A toy robot finds a hand by its infrared echo. This part keeps the emitters' direct light from the receivers.

Datum: body axis at the main board's underside; x sideways, y rearward, depth downward, mm.

- Two emitters, 3 across and 5.2 long, start at x ±6.3, y −18.9, depth 3.3, aimed 15° outward.
- Two receivers, 6.8 × 2.2 × 3.2, hang from the board at x ±13.6, y −18.7, aimed 25° outward.
- The board is 1 thick and opaque, with 1.5 holes at x ±10.4, y −22.9.
- The neck ring passes infrared: wall 1.5, outer radius 29.35 at the board, 29.0 at depth 2.7, 27.9 at 5.2; floor at depth 5.9.
- Emitters look out of two openings through the ring, x 5.4 to 10.7 either side, depth 1.2 to 5.8; the inner corners have radius 2.2, the outer ones are square. A body rib at x 0 ends at y −25.7.
- 300,000 a year; no load beyond handling.

Opacity decides the material: ABS coloured with carbon black, as many black dyes pass infrared, moulded in one piece. Separate sleeves for four parts would leave gaps between them and add handwork.

The block fills the space from the board down to 0.1 mm above the floor. Each emitter lies in a channel 3.2 mm wide, open at the top so that the board can be lowered on with its parts soldered. The board itself closes the roof, provided that the block lies against it.

The ring would carry stray light round to the receivers. So each emitter shines through a snout that fills its opening with 0.12 mm of play, 0.15 mm at the outer side, and ends 0.2 mm under the ring's surface. A 2.3 mm bore at x ±8 lets the light out.

Each receiver gets a hood 7.4 mm wide that opens only toward its own piece of the ring. A pocket in the middle avoids a thick lump that would sink.

Two 1.4 mm pegs enter the board's holes. Board above and floor below keep the block in, but on plain pegs it could drop 0.1 mm. That would open a crack under the board between the emitters' channels and the receivers' hoods, and direct light would pass. So each peg has three crush ribs, 1.6 mm across their crests at the foot. They taper to 1.45 mm, so that they enter the 1.5 mm hole freely; pressed home, they are crushed by up to 0.05 mm a side and hold the block up against the board.

CAD program (CadQuery, mm):

```python
"""Sensor holder. Opaque: each emitter shines out through a snout that fills its opening, and each receiver sees only through its own piece of the band, the neck ring.

Drawn in its place in the upright robot: z up from the ground, with the main board's underside at 57.2; y to the back, with the body axis at 3.3.
"""

import math
import cadquery as cq

WALL, THIN = 1.5, 1.2  # outer and inner walls
DRAFT = 0.6  # polished tools
BOARD_T = 1.0
AXIS_Y = 3.3  # the body axis
NECK = ((24.6, 49.2), (26.2, 50.2), (27.9, 52), (29, 54.5), (29.35, 57), (29.4, 58.5))
DECK_Z = 50.1
REACH = 34  # a cutter that runs out of the body from its axis
PEG_D = 1.5
PEG_CREST_D = 1.6  # across the pegs' crush ribs, at their foot
BRIDGE_X = 10.6
EYELET_X = 5.4
EYELET_Z = (51.4, 56)
EYELET_R = 2.2
FLOOR_Z = DECK_Z  # underside of the band
MAIN_Z = 57.2
OPTIC_Z = 53.9
LEAD_BACK = 1.5
LED_L = 5.2
EMITTER, RECEIVER = (6.3, -15.6, 15), (13.6, -15.4, 25)  # on the left: x, y, and the aim from straight ahead
HOLDER = ((12.4, -12.2), (15.4, -10.8), (16.8, -10.8), (22, -22.2))  # half of its outline: x, y
HOLDER_PEG, APERTURE_X, APERTURE_D, RECEIVER_W = (10.4, -19.6), 8, 2.3, 6.8


def polar(r, angle, about=(0, 0)):
    return about[0] + r * math.cos(math.radians(angle)), about[1] + r * math.sin(math.radians(angle))


def pair(x, y, aim):
    """An optical part on the left, and its twin on the right."""
    return [(x, y, aim), (-x, y, -aim)]


def aimed(part, x, y, aim):
    """An optical part's hollow in its place in plan; it looks along its own -y."""
    return part.rotate((0, 0, 0), (0, 0, 1), aim).translate((x, y, 0))


SIDES = (1, -1)


def post(centre, direction, d, length, draft=DRAFT):
    """A round boss or hole of diameter d at its centre, which narrows by its draft along its direction."""
    tip = d / 2 - length * math.tan(math.radians(draft))
    return cq.Solid.makeCone(d / 2, tip, length, cq.Vector(*centre), cq.Vector(*direction))


def drawn(half, start, end, r=0, draft=DRAFT):
    """A symmetric block with half of its outline given at the height start, which narrows by its draft toward end; r rounds its upright edges."""
    corners = [*half, *[(-x, y) for x, y in half[::-1]]]
    less = abs(end - start) * math.tan(math.radians(draft))
    foot = cq.Wire.makePolygon([cq.Vector(x, y, start) for x, y in corners], close=True)
    tip = foot.offset2D(-less, "intersection")[0]
    if r:
        foot = foot.fillet2D(r, foot.Vertices())
        tip = tip.fillet2D(r - less, tip.Vertices())
    tip = tip.moved(cq.Location(cq.Vector(0, 0, end - start)))
    return cq.Workplane(obj=cq.Solid.makeLoft([foot, tip], True))


def neck(inset=0):
    """A smooth body about the body axis, inset under the profile through the neck's points."""
    line = cq.Edge.makeSpline([cq.Vector(*p) for p in NECK])
    steps = 2 * len(NECK)
    under = []
    for k in range(steps + 1):
        point, along = line.positionAt(k / steps), line.tangentAt(k / steps)
        under.append((point.x - along.y * inset, point.y + along.x * inset))
    return (
        cq.Workplane("YZ", origin=(0, AXIS_Y, 0))
        .spline(under, tangents=[line.tangentAt(0), line.tangentAt(1)], scale=False)
        .lineTo(0, under[-1][1])
        .lineTo(0, under[0][1])
        .close()
        .revolve(360, (0, 0), (0, 1))
    )


def snout(less=0.12):
    """The snout that fills an emitter's opening, on the left."""
    x, z = EYELET_X + less, EYELET_Z[0] + less
    return (
        cq.Workplane("XY")
        .box(BRIDGE_X - 0.05 - x, REACH - 15, EYELET_Z[1] - less - z, centered=False)
        .translate((x, -REACH, z))
        .edges("|Y and <X")
        .fillet(EYELET_R - less)
        .intersect(neck(0.2))
    )


def holder_hollows():
    """A cell for each front emitter and each receiver, and the cored pocket in the middle. The main board's copper is their roof."""
    floor, top = FLOOR_Z + THIN + 1.05, MAIN_Z + 1
    channel = (
        cq.Workplane("XZ", origin=(0, LEAD_BACK + 0.8, 0))
        .moveTo(*polar(1.6, 181, (0, OPTIC_Z)))
        .threePointArc((0, OPTIC_Z - 1.6), polar(1.6, 359, (0, OPTIC_Z)))
        .lineTo(1.7, top)
        .lineTo(-1.7, top)
        .close()
        .extrude(LEAD_BACK + 0.8 + LED_L + 0.15)
        .intersect(drawn(((5, LEAD_BACK + 0.7), (5, -LED_L - 0.1)), floor - 1, top, draft=-DRAFT))
    )
    hood_x = RECEIVER_W / 2 + 0.3
    hood = drawn(((hood_x, 2.3), (hood_x, -10)), OPTIC_Z - 0.4, top, 0.5, -DRAFT)
    pocket = drawn(((2.9, HOLDER[0][1] - THIN), (4.8, HOLDER[-1][1] + THIN)), top, floor + 0.6, 0.5)
    return [aimed(channel, *at) for at in pair(*EMITTER)] + [aimed(hood, *at) for at in pair(*RECEIVER)] + [pocket]


def apertures():
    start = EMITTER[1] - LED_L + 1
    return [post((hand * APERTURE_X, start, sum(EYELET_Z) / 2), (0, -1, 0), APERTURE_D, start + REACH, -DRAFT) for hand in SIDES]


holder = drawn(HOLDER, MAIN_Z, FLOOR_Z + THIN + 0.1).intersect(neck(WALL + 0.15))
left_snout = snout()
holder = holder.union(left_snout).union(left_snout.mirror("YZ"))
for hollow in holder_hollows() + apertures():
    holder = holder.cut(hollow)

pegs = [(hand * HOLDER_PEG[0], HOLDER_PEG[1]) for hand in SIDES]
holder = holder.union(
    cq.Workplane("XY", origin=(0, 0, MAIN_Z))
    .pushPoints(pegs)
    .circle(PEG_D / 2 - 0.05)
    .extrude(BOARD_T + 0.5)
    .faces(">Z")
    .edges()
    .chamfer(0.3)
)
# Three crush ribs on each peg hold the block up against the board; they taper, so that they enter its holes freely
for peg in pegs:
    for angle in (90, 210, 330):
        holder = holder.union(
            cq.Workplane(obj=post((*polar(PEG_CREST_D / 2 - 0.2, angle, peg), MAIN_Z), (0, 0, 1), 0.4, BOARD_T + 0.1, 4))
        )

result = holder
```
